- Rain falls through a slot in the roof plate of a 230 V cabinet. Under each slot something must catch it and lead it to a hose. Six per dock, 720 a year, outdoors at -25 to +40 °C.
- Datum: the plate's underside; x outward from the dock's centre, z up.
- Slot: x 387 to 457, y -48 to -3, with a narrower tail back to x = 356, y -26 to -3.
- A crank and its rod end come down through the slot to meet an actuator's rod.
- The actuator swings about a level axis along y at x = 420, z = -100, leaning from 7 degrees inward to 11 outward. Its fixed nose, 32 mm across, is centred on y = -31 and ends 25 mm above that axis.
- Hose tail: 10 mm outside.
- Hangers stand beside the actuator, with their inner faces at y = -69.7 and 7.7, for x 400 to 440.
- An aluminium frame, 8 mm thick, is screwed up under the plate to clamp the boot. Four spacers hold it 2 mm below the plate. Its opening is x 353.5 to 454.5, y -50.5 to -0.5.
- No water may stand on the rod's seal.

A seal on the crank would have to slide and swing. The actuator's nose only swings, so the boot joins plate and nose, and leaves crank and rod on its wet side. EPDM of 50 Shore A stands weather and folding, and is pressed in a split mould round a core.

The nose moves up to 7.5 mm from the moulded pose, which three folds, 4 mm deep, take up. The wall is 2 mm thick measured parallel to the floor; square to its surface it is 1.2 to 1.9 mm in the folds, and 1.1 mm where the boot begins to widen. Above them the boot widens round the crank.

The flange is 2 mm thick and carries a bead 0.7 mm high that runs right round the slot. Clamped to 2 mm, the bead is squeezed by 26%. The flange ends at y = 5.5, just inside the hanger.

The floor lies flush with the nose and slopes to a spout 32 mm away, so the rod's seal drains. Near the inward end of the swing the floor tips back by up to 7 degrees, and with that spout alone about 4 mm of water would cover the rod's seal. So a second spout lies 32 mm inward of the nose's middle, and the floor reaches 14 mm further inward than one spout would need. At 7 degrees the second spout's edge is 3 mm below the nose's middle, and the seal drains there too. Collar and spouts are 0.2 mm under size, and 10 mm long to take a clip.

The floor's inward end sinks 11 mm as the nose leans inward. From there to the frame the wall measures 84 mm along its folds and has to span 74 mm, so it opens without stretching.

The second spout has a hose of its own. The actuator's motor lies 67 mm under the spout's end, so the hoses' designer is asked for an elbow that turns this hose aside above it, toward -y, and for a strap that ties the hose to the motor. The motor swings with the nose, so the strapped hose holds the soft floor's end down against the folds. The designer of the cabinet's floor is asked for six more 16 mm holes, for these hoses' grommets. The ear of the nose's clip must point halfway between the second spout and -y, where pincers reach it.

The model, in build123d:

```python
"""Boot under the slot of one of the dock's six petals. The hinge plate is the cabinet's roof plate. The dock's two shells have boots of the same make, so the functions know both kinds."""

import math
from functools import cache
from build123d import *

TOP_Z = 1000
GASKET_FITTED = 2
CRANK_SLOT = (387, 457, -48, -3)
CRANK_TAIL = (356, -26)
LEVER_SLOT = [(142, -11), (280, -11), (280, 11), (222, 11), (222, 33), (142, 33)]
PETAL_PIVOT = (350, 1062)
PETAL_OPEN = 31
PETAL_MORE = 31
SHELL_PIVOT, SHELL_OPEN, SHELL_MORE = (262, 1085), 31, 29
KNUCKLE_W = 50
PETAL_CRANK = 100
PETAL_CRANK_ANGLE = -22
SHELL_CRANK = 120
SHELL_CRANK_ANGLE = -98
LEVER_W = 20
EYE_BALL_W = 12
PETAL_TRUNNION, SHELL_TRUNNION, ACTUATOR_NOSE, NOSE_D = 420, 318, 25, 32
TRUNNION_Z = 900
BOOT_MOUTH = {"Petal": (CRANK_TAIL[0], 452, *CRANK_SLOT[2:]), "Shell": (LEVER_SLOT[-1][0], 278, -20, LEVER_SLOT[-1][1])}
BOOT_WALL, BOOT_CORNER, BOOT_LAND, BOOT_GRIP = 2, 8, 8.5, 0.2
BEAD_OUT, BEAD_H = 6.5, 0.7  # spacers as thick as the flange hold the squeeze under the bead at a quarter
BELLOWS, BELLOWS_DRIFT, FOLDS, FOLD_PITCH, FOLD_DEEP, CRANK_ROOM = (62, 34), 0.5, 3, 10, 4, (35, 28)  # the crank's room begins so far over the nose, and reaches so far aside
BOOT_NECK_L = 10
SPOUT_OUT = 32
SPOUTS = {"Petal": (SPOUT_OUT, -SPOUT_OUT), "Shell": (SPOUT_OUT,)}  # a petal's floor tips both ways, and drains at both ends
FLOOR_MORE = {"Petal": 14, "Shell": 0}  # how much further the floor reaches, to take a second spout
BOOT_FRAME_T = 8
HOSE_TAIL = (10, 7.5, 8)
UP = (Align.CENTER, Align.CENTER, Align.MIN)


def sin(degrees):
    return math.sin(math.radians(degrees))


def cos(degrees):
    return math.cos(math.radians(degrees))


def polar(r, degrees):
    return r * cos(degrees), r * sin(degrees)


PETAL_EYE_Y, SHELL_EYE_Y = -(KNUCKLE_W + EYE_BALL_W) / 2, (LEVER_W + EYE_BALL_W) / 2
TRUNNION_AT = {"Petal": Pos(PETAL_TRUNNION, PETAL_EYE_Y, 0), "Shell": Pos(SHELL_TRUNNION, SHELL_EYE_Y, 0)}


def stepped(*steps, mode=Mode.ADD):
    """Cylinders on the z axis of the piece being built, each as (diameter, from, to)."""
    for d, low, high in steps:
        with Locations((0, 0, low)):
            Cylinder(d / 2, high - low, align=UP, mode=mode)


def crank_pin(kind, opening):
    """Where a petal's or a shell's crank pin lies, from the trunnion of its actuator."""
    if kind == "Petal":
        return Vector(*PETAL_PIVOT) + Vector(*polar(PETAL_CRANK, PETAL_CRANK_ANGLE + PETAL_OPEN - opening)) - Vector(PETAL_TRUNNION, TRUNNION_Z)
    return Vector(*SHELL_PIVOT) + Vector(*polar(SHELL_CRANK, SHELL_CRANK_ANGLE - opening)) - Vector(SHELL_TRUNNION, TRUNNION_Z)


OPENINGS = {"Petal": (0, PETAL_OPEN, PETAL_OPEN + PETAL_MORE), "Shell": (0, SHELL_OPEN, SHELL_OPEN + SHELL_MORE)}  # shut, drawn, wide


def actuator_lean(kind):
    pin = crank_pin(kind, OPENINGS[kind][1])
    return Rot(0, math.degrees(math.atan2(pin.X, pin.Y)), 0)


BOOT_NECKS = {kind: ((0, NOSE_D - BOOT_GRIP), *((x, HOSE_TAIL[0] - BOOT_GRIP) for x in spouts)) for kind, spouts in SPOUTS.items()}  # collar and spouts, each as (place, bore)


def nose_face(kind):
    """The end of an actuator's nose, from the middle of the hinge plate's underside; x points down its slope, and y toward the crank."""
    return TRUNNION_AT[kind] * Pos(0, 0, TRUNNION_Z - TOP_Z) * actuator_lean(kind) * Pos(0, 0, ACTUATOR_NOSE) * Rot(0, 0, 180 * (kind == "Shell"))


def boot_mouth(kind, more, z=0):
    near, far, left, right = BOOT_MOUTH[kind]
    with BuildSketch(Plane.XY.offset(z)) as mouth:
        with Locations(((near + far) / 2, (left + right) / 2)):
            RectangleRounded(far - near + 2 * more, right - left + 2 * more, BOOT_CORNER + more, rotation=180 * (kind == "Shell"))
    return mouth.sketch


def boot_body(kind, more):
    """The room in a boot, or with a wall more its outside: bellows round the rod, a funnel round the crank, and a throat in the frame."""
    nose, (length, width), (crank_up, crank_side) = Plane(nose_face(kind)), BELLOWS, CRANK_ROOM
    end = SPOUT_OUT + HOSE_TAIL[0] / 2 + 1
    rings = [(k * FOLD_PITCH / 2, width / 2, width / 2 - 1, more - k % 2 * FOLD_DEEP) for k in range(2 * FOLDS)]
    sections = []
    for up, side, corner, out in (*rings, (crank_up - more / 4, crank_side, BOOT_CORNER, more)):
        reach = length + FLOOR_MORE[kind] * (1 - up / crank_up)  # the longer floor's wall stands steep, so that its folds can open
        with BuildSketch(nose.offset(up)) as section:
            with Locations((end - reach / 2 - BELLOWS_DRIFT * up, (side - width / 2) / 2)):
                RectangleRounded(reach + 2 * out, side + width / 2 + 2 * out, corner + out)
        sections.append(section.sketch)
    sections += [boot_mouth(kind, more, z) for z in (-GASKET_FITTED - BOOT_FRAME_T - more / 4, 0)]
    with BuildPart() as body:
        loft(sections, ruled=True)  # the folds' edges are rounded in the mould
        if more:
            extrude(sections[0], -more)
    return body.part


def slot_boot(kind):
    """EPDM of 50 Shore A. Its flange stays on the plate, and its bellows let the floor swing with the actuator."""
    with BuildPart() as rubber:
        add(boot_body(kind, BOOT_WALL))
        extrude(boot_mouth(kind, BOOT_LAND), GASKET_FITTED, dir=(0, 0, -1))
        extrude(boot_mouth(kind, BEAD_OUT + BEAD_H) - boot_mouth(kind, BEAD_OUT - BEAD_H), BEAD_H, dir=(0, 0, 1))
        chamfer(rubber.edges().group_by(Axis.Z)[-1], BEAD_H / 2)
        for x, bore in BOOT_NECKS[kind]:
            with Locations(nose_face(kind) * Pos(x, 0)):
                stepped((bore + 2 * BOOT_WALL, -BOOT_NECK_L, -BOOT_WALL / 2))
                stepped((bore, -BOOT_NECK_L, 0), mode=Mode.SUBTRACT)
        add(boot_body(kind, 0), mode=Mode.SUBTRACT)
    return rubber.part


@cache
def make_petal_boot():
    return slot_boot("Petal")


result = make_petal_boot()
```
